A servo motor's rear cover carries bearing and angle sensor. Datum: shaft axis, y up; z = 0 at the housing, z rearward.

- Housing: 55 mm bore, sealed; 60 mm square, corners cut back to 30.5 mm from the axis.
- Bearing 28 × 8, z = −7.5 to 0.5, sliding, 111 N across; spring washers, 21 mm inside, end at z = 2.2.
- A fixed board with a 35 mm bore surrounds the bearing's front.
- A 15 mm magnet head turns at z = 1.5 to 6.5.
- Cap: joint at z = 4, 54 mm bore, 3.4 mm deep, sealed.
- Cable outlet: M2 in the top flat, x = 0, z = 2.
- Power cores, 2.1 mm, come in through a slot in the housing's top, x = 0, 11.8 mm wide, z = −9 to −2.6.
- Sensor, radius 19: 2.5 mm pins at 190° and 350°; M2 screws at 20°, 160°, 270°. Its frame is 46.6 mm wide.
- M3 screws pass at (−16.3, 26.7) and quarter turns; cap screws hold at the mirror images.
- Earth: M3 at radius 19.8, 117°; core, 2.1 mm, at 86°.
- 100 °C; 20,000 yearly.

Hub, rings and odd outline in one piece, 20,000 times a year, call for die casting in A380. The cast faces carry 0.5 mm of stock, and both sides are turned so that bearing, spigots and sensor share one axis.

The hub is 33 mm across at its mouth, which leaves 1 mm inside the board's bore and 2.5 mm of wall round the bearing. At 100 °C the aluminium seat outgrows the steel ring by about 0.02 mm, so a groove in the seat takes an O-ring that keeps the sliding ring from creeping. Behind it a 20 mm hole clears the magnet head by 2.5 mm all round and still leaves a floor under the washers.

Each spigot has its O-ring groove at the root, so the land in front of it stays in one piece. The pins sit in reamed blind holes and centre the sensor. The 47 mm ring only places its frame loosely.

CAD program (FreeCAD, mm):

```python
"""Rear cover. A name that ends in _AT is a distance behind the motor's mounting face; the part's own z = 0 lies at COVER_AT."""

import math
import FreeCAD as App
import Part
from FreeCAD import Vector

FRAME = 60
FLAT_W = 39  # each flat, between the cut-back corners
CORNER_FLOOR = 30.5  # from the axis: room for the heads of the M5 mounting screws
LOBE_R, ROOT_R = 0.8, 2
COVER_AT = 73.5  # the joint between housing and rear cover
CAP_AT = 77.5
COVER_T = CAP_AT - COVER_AT
SCREW_X, SCREW_Y = 16.3, 26.7  # a screw in its lobe; each set of four stands like a pinwheel
CASE_SCREWS = [(-SCREW_X, SCREW_Y), (-SCREW_Y, -SCREW_X), (SCREW_X, -SCREW_Y), (SCREW_Y, SCREW_X)]
CAP_SCREWS = [(-x, y) for x, y in CASE_SCREWS]
M2 = 2
M3 = 3
M3_CLEAR = 3.4
LEAD_IN = 0.4
STOCK = 0.5  # on the machined faces of the die castings
DRAFT, CORE_DRAFT = 1, 3  # degrees
CAST_R = 0.6  # in their inside corners
SPIGOT_D, SPIGOT_PLAY, COVER_SPIGOT_L, CAP_SPIGOT_L = 54, 0.03, 4, 3
GROOVE_W = 1.4
GROOVE_DEEP = 0.8
REAR_BEARING, REAR_BEARING_AT = (12, 17.1, 28, 8), 66
WAVE_T = 0.3
WAVE_H = 1.4
WAVES = 2  # nested: with the bearings' play taken up, their 80 N outweigh the rated thrust of 74 N
CREEP_RING_AT = REAR_BEARING_AT + REAR_BEARING[3] / 2
WAVE_AT = REAR_BEARING_AT + REAR_BEARING[3]
WAVE_FLOOR_AT = WAVE_AT + WAVE_H + (WAVES - 1) * WAVE_T
STATOR_D = 55
REAR_HUB_D, REAR_HOLE_D, COVER_RING_BORE = 33, 20, 50
CORE_NOTCH_W, CORE_NOTCH_H = 14, 1.8  # in the spigot, where the power cores come in
CARRIER_D = 47
ENCODER_SCREW_R = 19
ENCODER_SCREW_ANGLES = (20, 160, 270)
DOWEL_D = 2.5
DOWEL_DEEP = 2.7
DOWEL_GRIP = 0.02
DOWEL_ANGLES = (350, 190)
DOWEL_DRILL = 2.3
EARTH_R = 19.8
EARTH_ANGLE = 117
TAG_EYE = 10.5
EARTH_SPAN = 2 * math.degrees(math.asin(TAG_EYE / 2 / EARTH_R))  # from the screw to the core's hole, under the tag's eye; the core is bonded to this metal, so the hole has no bush
OUTLET_AT = 66.8
EARS = [(-10.3, -1.5), (10.3, -1.5), (0, 8.7)]
EAR_THREAD, EAR_DRILLED = 3.1, 3.7  # deep; the holes lie outside the gasket, so they are blind


def slope(degrees):
    return math.tan(math.radians(degrees))


def polar(r, degrees):
    return r * math.cos(math.radians(degrees)), r * math.sin(math.radians(degrees))


def half_section(*points):
    """The face of a round feature, from its (radius, z) corners; a third number rounds that corner."""
    face = Part.Face(rounded_outline([(*p, 0)[:3] for p in points]))
    return face.rotated(Vector(0, 0, 0), Vector(1, 0, 0), 90)


def revolve(section):
    """The solid of a half section, turned about the z axis."""
    solid = section.revolve(Vector(0, 0, 0), Vector(0, 0, 1), 360)
    if solid.Volume < 0:
        solid.reverse()
    return solid


def spigot_outline(bore, root, tip):
    """A spigot for that bore, from its root to its tip, with O-ring groove and lead-in."""
    r, floor, way = (bore - SPIGOT_PLAY) / 2, bore / 2 - GROOVE_DEEP, math.copysign(1, tip - root)
    return [(floor, root), (floor, root + way * GROOVE_W), (r, root + way * GROOVE_W), (r, tip - way * LEAD_IN), (r - LEAD_IN, tip)]


def body_corners(inset=0):
    """The body's outline, moved inward by the inset: x, y and radius of each corner."""
    a, b = FLAT_W / 2 - inset, FRAME / 2 - inset
    root = (CORNER_FLOOR - inset) * math.sqrt(2) - a
    lobe_r, root_r = LOBE_R - inset, ROOT_R + inset
    quarter = [(b, a, lobe_r), (root, a, root_r), (a, root, root_r), (a, b, lobe_r)]
    return [(x * c - y * s, x * s + y * c, r) for c, s in ((1, 0), (0, 1), (-1, 0), (0, -1)) for x, y, r in quarter]


def rounded_outline(corners):
    """The closed wire through (x, y, radius) corners."""
    points = [Vector(x, y, 0) for x, y, _ in corners]
    bends = []
    for i, (_, _, radius) in enumerate(corners):
        p = points[i]
        if not radius:
            bends.append((p, p, p))
            continue
        back = (points[i - 1] - p).normalize()
        ahead = (points[(i + 1) % len(points)] - p).normalize()
        half = back.getAngle(ahead) / 2
        reach = radius / math.tan(half)
        middle = p + (back + ahead).normalize() * (radius / math.sin(half) - radius)
        bends.append((p + back * reach, middle, p + ahead * reach))
    edges = []
    for i, (start, middle, end) in enumerate(bends):
        edges.append(Part.LineSegment(bends[i - 1][2], start).toShape())
        if corners[i][2]:
            edges.append(Part.Arc(start, middle, end).toShape())
    return Part.Wire(edges)


def tapped_hole(d, pitch, thread, drilled, point=140):
    """The half section of a blind tapped hole that runs from z = 0 toward +z."""
    core = (d - pitch) / 2
    return half_section((0, 0), (d / 2, 0), (d / 2, thread), (core, thread), (core, drilled), (0, drilled + core * slope(90 - point / 2)))


def ear_hole(x, z):
    """The tapped hole in the top flat for one of the outlet's screws."""
    hole = revolve(tapped_hole(M2, 0.4, EAR_THREAD, EAR_DRILLED))
    return hole.rotated(Vector(0, 0, 0), Vector(1, 0, 0), 90).translated(Vector(x, FRAME / 2, z))


def holes(places, r, z=FRAME / 2, depth=FRAME):
    """Cylinders that go down from z at these (x, y) places; by default they go through all."""
    return [Part.makeCylinder(r, depth, Vector(x, y, z - depth)) for x, y in places]


def cover_casting():
    """The rear cover as it leaves the die; z = 0 lies on the housing."""
    back, lean, hub, seat = COVER_T + STOCK, slope(CORE_DRAFT), REAR_HUB_D / 2, REAR_BEARING[2] / 2
    mouth, floor = REAR_BEARING_AT - COVER_AT - STOCK, WAVE_FLOOR_AT - COVER_AT - STOCK
    spigot, inner, ring, register = STATOR_D / 2 + STOCK, COVER_RING_BORE / 2, SPIGOT_D / 2 + STOCK, CARRIER_D / 2 - STOCK

    wide = rounded_outline(body_corners()).translated(Vector(0, 0, back))
    narrow = rounded_outline(body_corners((back + STOCK) * slope(DRAFT))).translated(Vector(0, 0, -STOCK))
    casting = Part.makeLoft([wide, narrow], True, True)
    casting = casting.fuse(revolve(half_section(
        (0, 0), (spigot + 1, 0), (spigot + 1, -STOCK), (spigot, -STOCK, CAST_R), (spigot - lean * COVER_SPIGOT_L, -STOCK - COVER_SPIGOT_L),
        (hub + 1, -STOCK - COVER_SPIGOT_L), (hub + 1, mouth), (0, mouth)))).removeSplitter()
    casting = casting.cut(revolve(half_section((hub, mouth), (hub + lean * -mouth, 0, CAST_R), (inner - 0.3, 0, CAST_R), (inner + 0.3, mouth))))

    notch_top = CORE_NOTCH_H - COVER_SPIGOT_L
    wide_x = (CORE_NOTCH_W + COVER_SPIGOT_L) / 2
    narrow_x = wide_x - COVER_SPIGOT_L / slope(60)
    notch = Part.Face(rounded_outline([
        (-wide_x, notch_top - COVER_SPIGOT_L, 0), (wide_x, notch_top - COVER_SPIGOT_L, 0),
        (narrow_x, notch_top, CAST_R), (-narrow_x, notch_top, CAST_R)]))
    notch = notch.rotated(Vector(0, 0, 0), Vector(1, 0, 0), 90).translated(Vector(0, FRAME / 2, 0))
    casting = casting.cut(notch.extrude(Vector(0, EARTH_R - FRAME / 2, 0)))

    casting = casting.fuse(revolve(half_section(
        (register - 1, 1), (ring + 1, 1), (ring + 1, back), (ring, back, CAST_R), (ring - lean * CAP_SPIGOT_L, back + CAP_SPIGOT_L),
        (register + 0.1, back + CAP_SPIGOT_L), (register - 0.2, back, CAST_R), (register - 1, back)))).removeSplitter()
    return casting.cut(revolve(half_section(
        (0, mouth), (seat - 0.25, mouth), (seat - 0.75, floor, CAST_R), (REAR_HOLE_D / 2 - STOCK, floor), (REAR_HOLE_D / 2 - 0.7, back), (0, back))))


seat, mouth, floor = REAR_BEARING[2] / 2, REAR_BEARING_AT - COVER_AT, WAVE_FLOOR_AT - COVER_AT
register, top, inner = CARRIER_D / 2, COVER_T + CAP_SPIGOT_L, COVER_RING_BORE / 2 - 1
cover = cover_casting()
# front: face, spigot and the floating bearing's seat
cover = cover.cut(revolve(half_section(
    (FRAME, 0), *spigot_outline(STATOR_D, 0, -COVER_SPIGOT_L), (inner, -COVER_SPIGOT_L), (inner, mouth), (seat + LEAD_IN, mouth), (seat, mouth + LEAD_IN), (seat, floor),
    (REAR_HOLE_D / 2, floor), (REAR_HOLE_D / 2, top), (0, top), (0, mouth - 1), (FRAME, mouth - 1))))
cover = cover.cut(Part.makeCylinder(seat + GROOVE_DEEP, GROOVE_W, Vector(0, 0, CREEP_RING_AT - COVER_AT - GROOVE_W / 2)))
# back: face, spigot for the cap and register for the encoder
cover = cover.cut(revolve(half_section(
    (FRAME, COVER_T), *spigot_outline(SPIGOT_D, COVER_T, top), (register + LEAD_IN, top), (register, top - LEAD_IN), (register, COVER_T),
    (0, COVER_T), (0, top + 1), (FRAME, top + 1))))
cover = cover.cut(holes([*CASE_SCREWS, polar(EARTH_R, EARTH_ANGLE - EARTH_SPAN)], M3_CLEAR / 2))
cover = cover.cut(holes([*CAP_SCREWS, polar(EARTH_R, EARTH_ANGLE)], M3 / 2))
cover = cover.cut(holes([polar(ENCODER_SCREW_R, a) for a in ENCODER_SCREW_ANGLES], M2 / 2))
dowels = [polar(ENCODER_SCREW_R, a) for a in DOWEL_ANGLES]
cover = cover.cut(holes(dowels, (DOWEL_D - DOWEL_GRIP) / 2, COVER_T, DOWEL_DEEP))
cover = cover.cut(holes(dowels, DOWEL_DRILL / 2, COVER_T, DOWEL_DEEP + 0.5))
cover = cover.cut(ear_hole(0, OUTLET_AT + EARS[2][1] - COVER_AT))

result = cover.removeSplitter()
Part.show(result)
```
